Hold a USB camera on a cross hinge at the front of a robot, so that it can be tilted by hand 24° up and 55° down. From the hinge axis, x runs rearward and z up.

The hinge is an M4 screw. Its two feet leave 46 mm between them, including a 0.5 mm spring washer at each side. The deck lies 4.05 mm below the axis and must never be touched. The camera is 47 mm wide, 38 mm high and weighs 50 g. Its back is at x 13.5 and its middle at z 23.2. In that back are two M2.5 threads, 14 mm either side of the middle, and a socket 8 mm below the middle for a plug of 7.5 x 3.5 mm. 500 a year, indoors, handled by students.

The bracket links a hinge below to a vertical face behind the camera. One laser-cut blank does it: an eye curled round the screw, a short floor and an upright back plate. I use steel DC01, 1.21 mm thick, which curls tightly and is stiff enough for 50 g. It is painted.

The width is 45 mm, so a spring washer fits at each end. The eye has a 4.3 mm bore and hangs below the floor. Its underside is 3.36 mm under the axis, 0.7 mm clear of the deck at any tilt. At 24° up, the rear fold comes lowest and still clears the deck by about 0.8 mm. With nothing to stop the tilt there, a student who pushes on to about 27.5° would bring the fold down on the deck. So the back plate has an ear at each side, just above the fold, which makes it 52 mm wide there. Each ear reaches 3 mm over a foot, whose top lies 2.15 mm below the axis, and lands on it at about 25.7°. The fold is then still 0.4 mm clear of the deck.

The back plate ends level with the camera's top, with 2 mm rounded corners for the hands. It has two 2.9 mm holes for the M2.5 screws and a 13 x 9 mm opening, so the plug can be pulled without taking the camera off.

The part in build123d (millimetres):

```python
"""Camera bracket."""

from math import atan2, cos, degrees, pi, radians, sin, tau
from build123d import *

THIN = 1.21
M25_HOLE = 2.9
LEFT, RIGHT = SIDES = (-1, 1)
HINGE_BORE, CURL = 4.3, 285
CAMERA_H = 38
CAMERA_BACK, CAMERA_MID, CAMERA_SCREW_Y, CAMERA_SOCKET_Z = 13.5, 23.2, 14, -8
BRACKET_W = 45
BRACKET_TOP, BRACKET_CORNER = CAMERA_MID + CAMERA_H / 2, 2
STOP_W, STOP_H, STOP_Z, STOP_CORNER = 52, 6, 4.7, 1  # across both ears; they start just above the fold


def polar(r, angle, about=(0, 0)):
    return about[0] + r * cos(radians(angle)), about[1] + r * sin(radians(angle))


def rounded(corners):
    """A face from corners (x, y) or (x, y, radius)."""
    face = Face(Wire.make_polygon([c[:2] for c in corners]))
    for x, y, *radius in corners:
        if radius:
            face = face.fillet_2d(radius[0], [face.vertices().sort_by_distance((x, y, 0))[0]])
    return face if face.normal_at().Z > 0 else -face


def bent(path, t):
    """The section of a sheet that lies t thick to the left of path, bent to an inside radius of t."""
    ways = [atan2(b[1] - a[1], b[0] - a[0]) for a, b in zip(path, path[1:])]
    near, far = [], []
    for (x, y), before, after in zip(path, ways[:1] + ways, ways + ways[-1:]):
        turn = (after - before + pi) % tau - pi
        other = polar(t / cos(turn / 2), degrees(before + turn / 2) + 90, (x, y))
        radii = ((2 * t,), (t,)) if turn > 0 else ((t,), (2 * t,)) if turn < 0 else ((), ())
        near.append((x, y, *radii[0]))
        far.append((*other, *radii[1]))
    return rounded(near + far[::-1])


def curled(t, start, sweep):
    """The section of a hinge knuckle round the origin."""
    inner, outer = ([polar(r, start + f * sweep) for f in (0, 0.5, 1)] for r in (HINGE_BORE / 2, HINGE_BORE / 2 + t))
    arcs = [Edge.make_three_point_arc(*inner), Edge.make_three_point_arc(*outer)]
    return Face(Wire(arcs + [Edge.make_line(inner[k], outer[k]) for k in (0, 2)]))


def bracket_cutouts():
    """In the back plate: x across, y up from the hinge."""
    with BuildSketch() as cuts:
        with Locations([(s * CAMERA_SCREW_Y, CAMERA_MID) for s in SIDES]):
            Circle(M25_HOLE / 2)
        with Locations((0, CAMERA_MID + CAMERA_SOCKET_Z)):
            RectangleRounded(13, 9, 2)  # for the plug
    return cuts.sketch


with BuildPart() as bracket:
    with BuildSketch(Plane.XZ):
        add(curled(THIN, 90, CURL))
        add(bent([(0, HINGE_BORE / 2), (CAMERA_BACK + THIN, HINGE_BORE / 2), (CAMERA_BACK + THIN, BRACKET_TOP)], THIN))
    extrude(amount=BRACKET_W / 2, both=True)
    fillet(bracket.edges().filter_by(Axis.X).group_by(Axis.Z)[-1], BRACKET_CORNER)
    with BuildSketch(Plane.YZ.offset(CAMERA_BACK)):
        with Locations((0, STOP_Z + STOP_H / 2)):
            RectangleRounded(STOP_W, STOP_H, STOP_CORNER)  # its ends are the ears that land on the feet
    extrude(amount=THIN)
    extrude(Plane.YZ.offset(CAMERA_BACK) * bracket_cutouts(), amount=THIN, dir=(1, 0, 0), mode=Mode.SUBTRACT)

result = bracket.part
```
